The front wall of a robot's tool tray ends in a raw edge of 2.5 mm steel sheet, 917 mm above the ground, where hands and straps will touch it. Give that edge a rounded, stiff border. It runs straight across the tray between two leaning side walls, which are 779.8 mm apart at the narrowest place. Along the tops of those walls run round rims of 18 mm diameter, and the border should match them. Going down a 25 degree slope, a 250 kg load leans forward with 1.04 kN, spread along the edge. The tray stands out in rain and mud; 60 are built a year.

A round bar of 18 mm matches the side rims and covers the sheet's edge. I saw it from S355, 778 mm long, so that it drops in between the walls with just under 1 mm at each end, and weld it along the sheet.

The bar is solid. A tube's ends would face the side walls closely and leave no way in for a plug, so water would collect inside. Solid bar costs about 0.9 kg over an 18 x 2 tube and needs no second piece.

It is also strong enough. Its ends stop short of the side walls, so its load reaches them through the front wall, which is welded to both, with 520 N at each end. Taken as a beam across the whole tray that is held only there, without help from the sheet between, it sees 1,040 N x 778 mm / 8 = 101 N m, and 101,000 / 573 mm³ = 176 MPa, about half of its yield. It then bows 5 x 1,040 N x (778 mm)³ / (384 x 210,000 MPa x 5,153 mm⁴) = 5.9 mm in the middle, and springs back; the sheet makes that less.

CAD program (CadQuery, mm):

```python
"""Front rim. Solid, as the sides leave no way in for a plug.

The bar lies along Y, centred on the origin; the tray's points below are (x, y, z) or (x, z) on the robot, with z up from the ground.
"""

import math
import cadquery as cq


def polar(centre, radius, angle):
    return (centre[0] + radius * math.cos(math.radians(angle)), centre[1] + radius * math.sin(math.radians(angle)))


def bearing_of(a, b):
    return math.degrees(math.atan2(b[1] - a[1], b[0] - a[0]))


TRAY_T = 2.5
TRAY_WALL, TRAY_CHEEK = ((-625, 320, 825), 0.115, 0.449), ((265, 433, 853), -0.125, 0.265)
TRAY_FRONT = [(612, 845), (722, 917)]
RIM_D = 18


def tray_n(plane, x, z, out=0):
    """How far out one of the side's planes lies at x, z; out moves the plane along its normal."""
    (x0, n0, z0), along, lean = plane
    return n0 + along * (x - x0) + lean * (z - z0) + out * math.hypot(1, along, lean)


def tray_point(x, z, out=0):
    return (x, min(tray_n(TRAY_WALL, x, z, out), tray_n(TRAY_CHEEK, x, z, out)), z)


FRONT_RIM = polar(polar(TRAY_FRONT[1], RIM_D / 2 + 0.1, bearing_of(*TRAY_FRONT)), TRAY_T / 2, bearing_of(*TRAY_FRONT) - 90)
FRONT_RIM_L = 2 * math.floor(tray_point(FRONT_RIM[0] + RIM_D / 4, FRONT_RIM[1] - RIM_D / 2)[1])

result = cq.Workplane("XZ").circle(RIM_D / 2).extrude(FRONT_RIM_L / 2, both=True)
```
